- This tube is half of the insulating wall of a vacuum interrupter. Two stand end to end with a metal ring between them.
- Datum: the end face at that ring. The ring is flat copper, 103 mm outside, 78 mm bore, brazed on.
- The other end face is 73 mm away. A thin metal collar is brazed there, touching between 95 and 100 mm diameter.
- Inside: metal shields up to 85 mm across, which must not touch the wall.
- Outside: a housing with 120 mm clear bore.
- Voltage: 75 kV impulse across the pair with the contacts open.
- Must hold high vacuum for life and survive brazing.
- Indoor air, some dust.
- Needed: 7,200 a year.

High vacuum, brazing heat and 75 kV together point to alumina: it does not outgas like a plastic, and it can be metallised for brazing. The tube is pressed isostatically, turned while green and fired. Firing shrinkage is too uncertain for a vacuum joint, so both end faces are ground to the 73 mm length before metallising.

The bore is 90 mm, which leaves 2.5 mm round the largest shield. The wall is 5.5 mm at the rib roots, and gives an end face from 90 to 101 mm that supports the whole width of the collar's joint.

Eight shallow ribs rise to 104 mm. They lengthen the surface path from 73 to about 78 mm, a modest gain. Their flanks are smooth arcs without undercuts, so they can be turned green, glazed and wiped clean.

The model, in FreeCAD:

```python
"""Ceramic."""

import math

import FreeCAD as App
import Part
from FreeCAD import Vector

CERAMIC_D, CERAMIC_ROOT, CERAMIC_BORE, CERAMIC_L, CERAMIC_RIBS = 104, 101, 90, 73, 8

pitch, root, crest = CERAMIC_L / CERAMIC_RIBS, CERAMIC_ROOT / 2, CERAMIC_D / 2
flank, hollow = root + (crest - root) / 4, pitch / 8

# Middle of the half hollow at each end, which leaves the root parallel to the axis
radius = ((flank - root) ** 2 + hollow ** 2) / (2 * (flank - root))
half_angle = math.asin(hollow / radius) / 2
mid_x = root + radius * (1 - math.cos(half_angle))
mid_z = radius * math.sin(half_angle)

edges = Part.makePolygon([
    Vector(root, 0, CERAMIC_L),
    Vector(CERAMIC_BORE / 2, 0, CERAMIC_L),
    Vector(CERAMIC_BORE / 2, 0, 0),
    Vector(root, 0, 0),
]).Edges
edges.append(Part.Arc(Vector(root, 0, 0), Vector(mid_x, 0, mid_z), Vector(flank, 0, hollow)).toShape())
for k in range(CERAMIC_RIBS):
    z = k * pitch
    if k > 0:
        edges.append(Part.Arc(Vector(flank, 0, z - hollow), Vector(root, 0, z), Vector(flank, 0, z + hollow)).toShape())
    edges.append(Part.Arc(Vector(flank, 0, z + hollow), Vector(crest, 0, z + pitch / 2),
                          Vector(flank, 0, z + pitch - hollow)).toShape())
edges.append(Part.Arc(Vector(flank, 0, CERAMIC_L - hollow), Vector(mid_x, 0, CERAMIC_L - mid_z),
                      Vector(root, 0, CERAMIC_L)).toShape())

profile = Part.Face(Part.Wire(edges))
tube = profile.revolve(Vector(0, 0, 0), Vector(0, 0, 1), 360)

result = tube
Part.show(result)
```
